Two cranks in a bag gripper must move together, so that both jaws open and shut as one. A rod links their pins, which are parallel, 12 mm in diameter and 296.7 mm apart. Each pin leaves 16 mm between the crank's face and the pin's head. The rod pushes to shut the jaws and pulls to open them, with up to 4 kN, while the pins turn in it through about 40° for each of 400 bags an hour. Dust gets everywhere, and nobody will grease it. The yearly number is 200.

Slow swinging under load, without grease, calls for self-lubricating bushes. I take graphite-plugged bronze, 12 x 16 x 15 mm. At 4 kN they bear 4,000 / (12 x 15) = 22 MPa, and they float 1 mm between crank and head.

The rod is a plain flat bar of S235, 26 x 12 mm with rounded ends, cut by laser. The two 16 mm holes are then drilled and reamed in a jig, which sets their distance and gives the bushes a press fit that a laser-cut edge wouldn't. Because the rod is thinner than the bushes, they stand proud and the steel never rubs on the cranks.

Beside each hole 5 mm remain on either side, 120 mm² in all, so a pull makes 33 MPa. In compression the bar's Euler load is 88 kN, far above the 4 it carries. Zinc plating keeps off rust.

CAD program (build123d, mm):

```python
"""Tie rod."""

import math
from build123d import *

SEAT, SEAT_BLOCK = (256, 240, 15), 40
BEAM = (30, 60)
CROSS_THICK = 15
SHAFT_Y = 160
BLOCK_HIGH = 36.5
TIE_ARM = 60
RAM_ARM = 120
TIE_THICK = 12
JAW_OPENS = 40
RAM_CRANK = 95
TIE_BUSH = 16


def polar(radius, angle):
    return radius * math.cos(math.radians(angle)), radius * math.sin(math.radians(angle))


def depth(z):
    return Pos(0, 0, z)


BEAM_TOP = -SEAT[2] - SEAT_BLOCK
CROSS_TOP = BEAM_TOP - BEAM[1]
SHAFT_Z = CROSS_TOP - CROSS_THICK - BLOCK_HIGH


def contour(corners):
    """A flat face through corners (x, y) or (x, y, radius)."""
    points, runs = [Vector(*c[:2]) for c in corners], []
    for k, (corner, at) in enumerate(zip(corners, points)):
        back, on = (points[k - 1] - at).normalized(), (points[(k + 1) % len(points)] - at).normalized()
        half, radius = math.radians(back.get_angle(on)) / 2, sum(corner[2:])
        middle = at + (back + on).normalized() * (radius / math.sin(half) - radius) if radius else at
        runs.append((at + back * (radius / math.tan(half)), middle, at + on * (radius / math.tan(half))))
    edges = []
    for run, after in zip(runs, runs[1:] + runs[:1]):
        if (run[0] - run[2]).length > 1e-6:
            edges.append(Edge.make_three_point_arc(*run))
        edges.append(Edge.make_line(run[2], after[0]))
    face = Face(Wire(edges))
    return face if face.normal_at().Z > 0 else Face(Wire([e.reversed() for e in edges[::-1]]))


def oblong(x0, x1, y0, y1, radius=0):
    return contour(((x0, y0, radius), (x1, y0, radius), (x1, y1, radius), (x0, y1, radius)))


def disc(d, x=0, y=0):
    return Face(Wire.make_circle(d / 2, Plane((x, y, 0))))


def prism(face, z0, z1):
    return Solid.extrude(depth(z0) * face, (0, 0, z1 - z0))


def spots(at, points):
    return [at * Pos(*point) for point in points]


def cut(cutter, places=(Location(),)):
    add([place * cutter for place in places], mode=Mode.SUBTRACT)


def reamed(places, d, deep):
    """H7, with room below for the reamer's lead."""
    cut(prism(disc(d), -deep - 0.4 * d, 0.5), places)


def plate(face, thick, *holes):
    """A flat piece on z = 0 with through holes (kind, size, points)."""
    with BuildPart() as flat:
        extrude(face, amount=thick, dir=(0, 0, 1))
        for kind, size, points in holes:
            kind(spots(depth(thick), points), size, thick + 1)
    return flat.part


TIE_LEAN = math.degrees(math.asin(TIE_ARM / SHAFT_Y))
NEAR_CRANK, FAR_CRANK = TIE_LEAN - 90 + JAW_OPENS / 2, TIE_LEAN + 90 - JAW_OPENS / 2
NEAR_SHAFT, FAR_SHAFT = Pos(-SHAFT_Y, SHAFT_Z), Pos(SHAFT_Y, SHAFT_Z)
RAM_PIN, NEAR_PIN, FAR_PIN = [(shaft * Pos(*polar(*crank))).position
                              for shaft, *crank in ((NEAR_SHAFT, RAM_ARM, RAM_CRANK), (NEAR_SHAFT, TIE_ARM, NEAR_CRANK), (FAR_SHAFT, TIE_ARM, FAR_CRANK))]
TIE_LENGTH = (FAR_PIN - NEAR_PIN).length

result = plate(oblong(-13, TIE_LENGTH + 13, -13, 13, 12), TIE_THICK, (reamed, TIE_BUSH, [(0, 0), (TIE_LENGTH, 0)]))
```
